- Seat and backrest of a toy terrace chair, held between two upright side plates with no glue.
- Datum: midway between the centres of the two slots that hold it.
- Side plates: 2 mm thick, inner faces 13 mm apart. Each has a level slot, 5.7 mm long front to back and 1.9 mm high.
- The plates reach 8 mm in front of and behind the datum, and 6.5 mm above it, with round tops.
- The sides are pushed on from left and right by children of 4 to 6.
- It carries no load beyond that push. It is used indoors and supplied flat.
- Two chairs in each of 100,000 kits: 200,000 a year.

Seat and back are one strip of 2 mm foam board, 13 mm wide to fit between the sides. A die cuts and scores it, and the back folds up by 75°, so it leans back 15° from upright. One piece saves a joint that would be too small for a child's fingers.

A tab on each side, 6 mm wide and 3 mm long, passes through the side plate and stands 1 mm proud. The slot is 0.3 mm shorter and 0.1 mm lower than the tab, so the foam grips.

The seat starts 6.5 mm in front of the datum, inside the sides' 8 mm. The straight part of the back is 12 mm long and rises above the round tops, so the chair reads as a chair from the front. Its upper corners are rounded to 1 mm.

The model, in CadQuery:

```python
"""Chair seat. The origin lies on the seat's underside, 1 mm below the datum; y runs to the back and z up."""

from math import cos, radians, sin

import cadquery as cq

T = 2
SLIT, HINGE = 0.1, 4  # along the score a knife goes right through, between short hinges
FOLD_R = 2  # a score opens to a V; the machines fold no tighter than this inside radius
CORNER = FOLD_R + T
STUB = T + 1
LEAD_R, FLUSH_R, EDGE_R = 1.5, 0.5, 1  # most and least corner radius of a tab; corners of the back
CHAIR_W = 13
SEAT_FRONT = 6.5
SEAT_BACK = 3.5
BACK_L = 12
BACK_ANGLE = 75
SEAT_TAB = 6


def bend(radius, angle, rise=0):
    """The point (y, z) at an angle round the fold, and then a rise along the tangent."""
    a = radians(angle)
    return (
        SEAT_BACK + radius * sin(a) + rise * cos(a),
        CORNER - radius * cos(a) + rise * sin(a),
    )


# seat, fold and back in one side profile
seat = (
    cq.Workplane("YZ")
    .moveTo(-SEAT_FRONT, 0)
    .lineTo(SEAT_BACK, 0)
    .threePointArc(bend(CORNER, BACK_ANGLE / 2), bend(CORNER, BACK_ANGLE))
    .lineTo(*bend(CORNER, BACK_ANGLE, BACK_L))
    .lineTo(*bend(FOLD_R, BACK_ANGLE, BACK_L))
    .lineTo(*bend(FOLD_R, BACK_ANGLE))
    .threePointArc(bend(FOLD_R, BACK_ANGLE / 2), bend(FOLD_R, 0))
    .lineTo(-SEAT_FRONT, T)
    .close()
    .extrude(CHAIR_W / 2, both=True)
    .faces(">Z")
    .edges("not |X")
    .fillet(EDGE_R)
)

# tabs on both sides
tabs = (
    cq.Workplane("XY")
    .rect(CHAIR_W + 2 * STUB, SEAT_TAB)
    .extrude(T)
    .edges("|Z")
    .fillet(min(LEAD_R, max(FLUSH_R, STUB - T)))
)

# slit halfway round the fold, between the hinges
slit = (
    cq.Workplane("XY")
    .rect(CHAIR_W - 2 * HINGE, SLIT)
    .extrude(-(CORNER + T))
    .rotate((0, 0, 0), (1, 0, 0), BACK_ANGLE / 2)
    .translate((0, SEAT_BACK, CORNER))
)

result = seat.union(tabs).cut(slit)
```
